A cabinet door has to come off by hand. Its top pivot is therefore a pin that a spring holds up in the frame and a finger pulls down.

Heights from the door's top edge:
- the frame's underside is 5 mm above, with a 6.4 mm hole 13 mm deep
- a U bracket in the door guides the pin through two 6.4 mm holes, in legs 1.5 mm thick; the upper leg's top is at 0 and the lower leg's underside at -42 mm
- the finger tail is a 3 x 30 mm spring pin, set crosswise at -12 mm when the door is hung; it also takes the push of a coil spring with a 6.8 mm bore, which stands on the lower leg
- the tail can travel 10 mm down

The door weighs 5 kg and pulls sideways on the pin with about 26 N. Indoors. Two doors a cabinet, 6,000 pins a year.

Round, straight and cross-drilled: this is a bar job. I use 6 mm free-cutting steel 11SMnPb30, faced, chamfered and drilled, then zinc-plated. The 6 mm runs with 0.4 mm of play in the holes and fits inside the spring.

Length follows from the two ends of travel. Up, the pin must stand well into the frame; 12 mm above the door gives 7 mm of hold. Drawn down 10 mm, it still stands 2 mm above the door, so it stays in the upper leg and clears the frame by 3 mm. At the bottom it must never leave the lower leg, so it ends 2 mm below it when up. That makes 12 + 42 + 2 = 56 mm.

The 3 mm cross hole is 24 mm from the top end. Chamfers of 0.8 mm at both ends help the pin find its holes. Bending is slight: 26 N x 5 mm / 21 mm³ = 6 MPa.

CAD program (FreeCAD, mm):

```python
"""Pivot pin. z = 0 is its top end; with the door hung, the door's top edge is at z = -12."""

import FreeCAD as App
import Part
from FreeCAD import Vector

PIVOT_D = 6
PIVOT_CHAMFER = 0.8
PIN_L = 56
PIN_OUT = 12
TAIL_AT = 12
TAIL_D = 3

pin = Part.makeCylinder(PIVOT_D / 2, PIN_L, Vector(0, 0, -PIN_L))
end_edges = [e for e in pin.Edges if isinstance(e.Curve, Part.Circle)]
pin = pin.makeChamfer(PIVOT_CHAMFER, end_edges)

tail_hole = Part.makeCylinder(
    TAIL_D / 2,
    PIVOT_D + 1,
    Vector(-(PIVOT_D + 1) / 2, 0, -PIN_OUT - TAIL_AT),
    Vector(1, 0, 0),
)

result = pin.cut(tail_hole)
Part.show(result)
```
